On the open flank of a solar walking toy, one gear takes the drive from a shaft and turns the front and middle leg axles, in plain view. The shaft's end is a hexagon, 2 mm across flats, that stands 3.6 out of the flank. Both axles carry 8-tooth pinions of module 0.9, 20°, shifted by +0.1, whose teeth start 2.5 out from the flank; they lie 8.75 mm ahead of and behind the shaft and 6 below it. Feet sweep past from 6.2 out. The shaft gives 8 mN m at 22 rpm and 12 when stalled, and the axles should reach about 41 rpm. A child pushes the gear on by thumb; 100,000 a year.

41 over 22 rpm on 8 teeth gives 15. The centres are √(8.75² + 6²) = 10.6 mm, a little over the standard 10.35, so I shift the teeth by +0.15 to close the mesh.

At stall the teeth carry 12 / 6.75 = 1.8 N. Over a 2.4 face that is about 3 MPa, so ABS will do and can have a bright colour. The rim ends 4.9 out from the flank, 1.3 short of the feet.

A 4.7 collar reaches back to 0.3 from the flank and makes the socket 3.3 deep. The socket is 2.1 across flats, and three ribs toward its floor narrow it to 1.9 and crush on the steel. It is blind, so the child feels the shaft's end and no metal shows. The outer face is dished 0.8 around a boss.

The part in FreeCAD (millimetres):

```python
"""Drive gear, drawn from the inner face of its teeth, 2.5 out from the flank. Z points outward, away from the toy."""

import math
import FreeCAD as App
import Part
from FreeCAD import Vector

LEAD_IN = 0.3
SLIP, PRESS = 0.1, 0.1  # a socket is SLIP larger than its pin, and PRESS smaller over its ribs, which a thumb's push crushes
CRUSH_W, CRUSH_L = 0.25, 2.4
FLANK = 11.5  # half the width of the toy's body; HUB_START, GEAR_START and OUTPUT_SHAFT_END also count from its middle
AXLE_AF = 2
AXLE_HOLE = 2.5
HUB_START = FLANK + 0.3
HUB_D = 4.7
PRESSURE_ANGLE = 20
SIDE_GEAR = (0.9, 15, 0.15, 0.14, 1.0, 1.25)
GEAR_START, GEAR_T, GEAR_DISH_D, GEAR_DISH, GEAR_BOSS_D = 14, 2.4, 9.2, 0.8, 5
OUTPUT_SHAFT_END = 15.1


def toward(distance, angle):
    return Vector(distance * math.cos(math.radians(angle)), distance * math.sin(math.radians(angle)), 0)


def slope(degrees):
    return math.tan(math.radians(degrees))


def half_tooth(gear, radius):
    """Half the angle that a tooth takes up at this radius, in degrees."""
    module, teeth, shift, thinning = gear[:4]
    pitch = module * teeth / 2
    base = pitch * math.cos(math.radians(PRESSURE_ANGLE))
    thickness = module * (math.pi / 2 + 2 * shift * slope(PRESSURE_ANGLE)) - thinning
    roll = math.acos(min(base / radius, 1))
    return math.degrees(thickness / (2 * pitch) + slope(PRESSURE_ANGLE) - math.radians(PRESSURE_ANGLE) - math.tan(roll) + roll)


def gear_outline(gear):
    """A spur gear with one tooth on the X axis."""
    module, teeth, shift, _, addendum, dedendum = gear
    pitch = module * teeth / 2
    tip, root = pitch + module * (addendum + shift), pitch - module * (dedendum - shift)
    foot = max(root, pitch * math.cos(math.radians(PRESSURE_ANGLE)))
    radii = (root, foot, (2 * foot + tip) / 3, tip)
    edges = []
    for tooth in range(teeth):
        middle = 360 * tooth / teeth
        up, down = [[toward(r, middle + side * half_tooth(gear, r)) for r in radii] for side in (-1, 1)]
        if foot > root:
            edges.append(Part.makeLine(up[0], up[1]))
        edges.append(Part.Arc(up[1], up[2], up[3]).toShape())
        edges.append(Part.makeLine(up[3], down[3]))
        edges.append(Part.Arc(down[3], down[2], down[1]).toShape())
        if foot > root:
            edges.append(Part.makeLine(down[1], down[0]))
        edges.append(Part.makeLine(down[0], toward(root, middle + 360 / teeth - half_tooth(gear, root))))
    return Part.Face(Part.Wire(edges))


def hex_outline(across_flats):
    corner = across_flats / 2 / math.cos(math.radians(30))
    return Part.Face(Part.makePolygon([toward(corner, 60 * i) for i in range(7)]))


def crush_ribs(size, start, end):
    """Three ribs along Z that grip three flats of a hexagon of this size."""
    rib = Part.makeBox(2 * LEAD_IN, CRUSH_W, end - start, Vector(size / 2 - LEAD_IN, -CRUSH_W / 2, start))
    ribs = Part.makeCompound([rib.rotated(Vector(0, 0, 0), Vector(0, 0, 1), angle) for angle in (30, 150, 270)])
    return ribs.cut(hex_outline(size - PRESS).extrude(Vector(0, 0, end)))


def hex_socket(depth, grip):
    """The socket for a hexagon axle, from its mouth at z = 0 upward, with a lead-in, and ribs at its floor."""
    socket = hex_outline(AXLE_AF + SLIP).extrude(Vector(0, 0, depth))
    socket = socket.cut(crush_ribs(AXLE_AF, depth - grip, depth))
    return socket.fuse(Part.makeCone((AXLE_HOLE + SLIP) / 2, AXLE_AF / 2 - 0.2, 2 * LEAD_IN))


def side_gear(collar_d):
    gear = gear_outline(SIDE_GEAR).extrude(Vector(0, 0, GEAR_T))
    floor = Vector(0, 0, GEAR_T - GEAR_DISH)
    gear = gear.cut(Part.makeCone(GEAR_DISH_D / 2 - 0.2, GEAR_DISH_D / 2, GEAR_DISH, floor))
    boss = Part.makeCone(GEAR_BOSS_D / 2, GEAR_BOSS_D / 2 - 0.5, GEAR_DISH, floor)
    collar = Part.makeCone(collar_d / 2 - 0.05, collar_d / 2, GEAR_START - HUB_START, Vector(0, 0, HUB_START - GEAR_START))
    return gear.multiFuse([boss, collar]).removeSplitter()


socket = hex_socket(OUTPUT_SHAFT_END - HUB_START, CRUSH_L + LEAD_IN)
socket.translate(Vector(0, 0, HUB_START - GEAR_START))

result = side_gear(HUB_D).cut(socket).removeSplitter()
Part.show(result)
```
